On a wearable toy hand, a gap lies between the frame's left side bow and the seat of its adjusting dial. A visible arm spans it.

Datum: the first fixing hole, at the face that the arm sits on.

- Second fixing hole: 37 mm from the first, on a parallel axis, with its face 2 mm higher.
- Both holes have crush ribs that leave 2.3 mm, and are 2.7 mm wide between them. They are 4.6 and 3.4 mm deep.
- The builder, a child, presses the arm on without tools.
- It bears no working load, but must stay on when the toy is handled or dropped.
- Indoor use, with splashed water.
- Needed: 100,000 a year.

Two 2.4 mm pegs hold the arm, each 3.2 mm long and crushing its ribs by 0.1 mm. With a peg at both ends the arm can neither turn nor lift at one side.

The body is a plate 2.2 mm thick at the first peg. It runs flat for 22 mm and then rises at about 16°. At the second peg its underside is 4 mm up, so a 3.8 mm boss reaches down 2 mm to the higher face. Round the first peg an 11.6 mm button thickens the plate to 3.3 mm at its rim.

A short 4 mm stub, a slot and a small dimple complete the shape.

ABS takes knocks, and both pegs point along the mould's opening direction, so injection moulding needs no slides.

The model, in FreeCAD:

```python
"""Side arm left."""

import FreeCAD as App
import Part
from FreeCAD import Vector
from math import cos, radians, sin, tan

DRAFT = 1
LEAD = 0.3  # lead-in chamfers
PEG = 2.4
PEG_LENGTH = 3.2
ARM_TURN = 50
ARM_FOOT = (37, 2)
UP = Vector(0, 1, 0)
DOWN = Vector(0, -1, 0)


def narrowing(height):
    return height * tan(radians(DRAFT))


def outline(corners, y, inset=0):
    """A wire at height y through corners (x, z), or (x, z, radius) where one is rounded.

    The corners run anticlockwise in x and z; inset moves every side inward.
    """
    points = [Vector(c[0], y, c[1]) for c in corners]
    runs = []
    for k, corner in enumerate(corners):
        here = points[k]
        back = (points[k - 1] - here).normalize()
        on = (points[(k + 1) % len(points)] - here).normalize()
        # inward normals of the sides before and after the corner
        before = Vector(back.z, 0, -back.x)
        after = Vector(-on.z, 0, on.x)
        here = here + (before + after) * (inset / (1 + before.dot(after)))
        if len(corner) < 3:
            runs.append([here])
            continue
        radius = corner[2] - inset
        half = back.getAngle(on) / 2
        reach = radius / tan(half)
        middle = (back + on).normalize() * (radius * (1 / sin(half) - 1))
        runs.append([here + back * reach, here + middle, here + on * reach])
    edges = []
    for run, following in zip(runs, runs[1:] + runs[:1]):
        if len(run) == 3:
            edges.append(Part.Arc(*run).toShape())
        edges.append(Part.LineSegment(run[-1], following[0]).toShape())
    return Part.Wire(edges)


def slot(x1, x2, z, width, y):
    """A slot along x at height y, between the centres of its round ends."""
    r = width / 2
    a, b = Vector(x1, y, z - r), Vector(x2, y, z - r)
    c, d = Vector(x2, y, z + r), Vector(x1, y, z + r)
    return Part.Wire([
        Part.LineSegment(a, b).toShape(),
        Part.Arc(b, Vector(x2 + r, y, z), c).toShape(),
        Part.LineSegment(c, d).toShape(),
        Part.Arc(d, Vector(x1 - r, y, z), a).toShape(),
    ])


def pin(diameter, x, start, end):
    """A round pin down from start to end, with a lead-in chamfer at its end."""
    rod = Part.makeCylinder(diameter / 2, start - end, Vector(x, start, 0), DOWN)
    return rod.makeChamfer(LEAD, [e for e in rod.Edges if e.CenterOfMass.y < end + 0.01])


def turn(profile):
    """A profile of (place along y, radius) revolved about the y axis."""
    points = [Vector(-radius, place, 0) for place, radius in profile]
    face = Part.Face(Part.makePolygon(points + points[:1]))
    return face.revolve(Vector(0, 0, 0), UP, 360)


def make_side_arm_left():
    """Origin on its first peg, at the face that it sits on; x toward its second peg by the dial's seat, y up."""
    # the plan is pulled along y and cut to an outline seen from the side
    plan = [(0, -3.4), (21.6, -3.1), (36.6, -3.8), (42.6, 2.7), (23.6, 5.6), (11.8, 11, 1.5), (0, 4.6)]
    height = 9.2
    plate = Part.makeLoft([outline(plan, 0), outline(plan, height, narrowing(height))], True, True)
    side = [(-1, 0), (-1, 2.2), (22, 2.2), (43, 8.2), (43, 5.6), (22.4, 0)]
    points = [Vector(x, y, -90) for x, y in side]
    cutter = Part.Face(Part.makePolygon(points + points[:1])).extrude(Vector(0, 0, 180))
    plate = plate.common(cutter)

    seat = turn([(0, 0), (0, 5.8), (2.6, 5.7), (3.3, 5), (3.3, 3.6), (2.7, 3.3), (2.7, 0)])

    angle = radians(ARM_TURN + 90)
    way = Vector(cos(angle), 0, sin(angle))
    base = Vector(12.6, 0, 8)
    arm = Part.makeCylinder(2, 7, base, way)
    tip = Part.makeCone(2, 0, 0.3, base + way * 7, way)
    piece = plate.fuse(seat).fuse(arm.fuse(tip)).removeSplitter()

    # narrowest where the mould's halves meet
    window = Part.makeLoft([slot(8, 12.6, 0.4, 1.8, 0), slot(8, 12.6, 0.4, 1.8 + 2 * narrowing(3), 3)], True, True)
    piece = piece.cut(window)
    piece = piece.cut(Part.makeCylinder(1.4 / 2, 1.2, Vector(16.6, 2.2, 4.8), DOWN))

    piece = piece.fuse(pin(PEG, 0, 0.5, -PEG_LENGTH))
    foot, step = ARM_FOOT
    radius = (PEG + 1.4) / 2
    pad = Part.makeCone(radius, radius - narrowing(3.2), 3.2, Vector(foot, step + 3.2, 0), DOWN)
    piece = piece.fuse(pad)
    piece = piece.fuse(pin(PEG, foot, step + 0.5, step - PEG_LENGTH))
    return piece.removeSplitter()


result = make_side_arm_left()
Part.show(result)
```
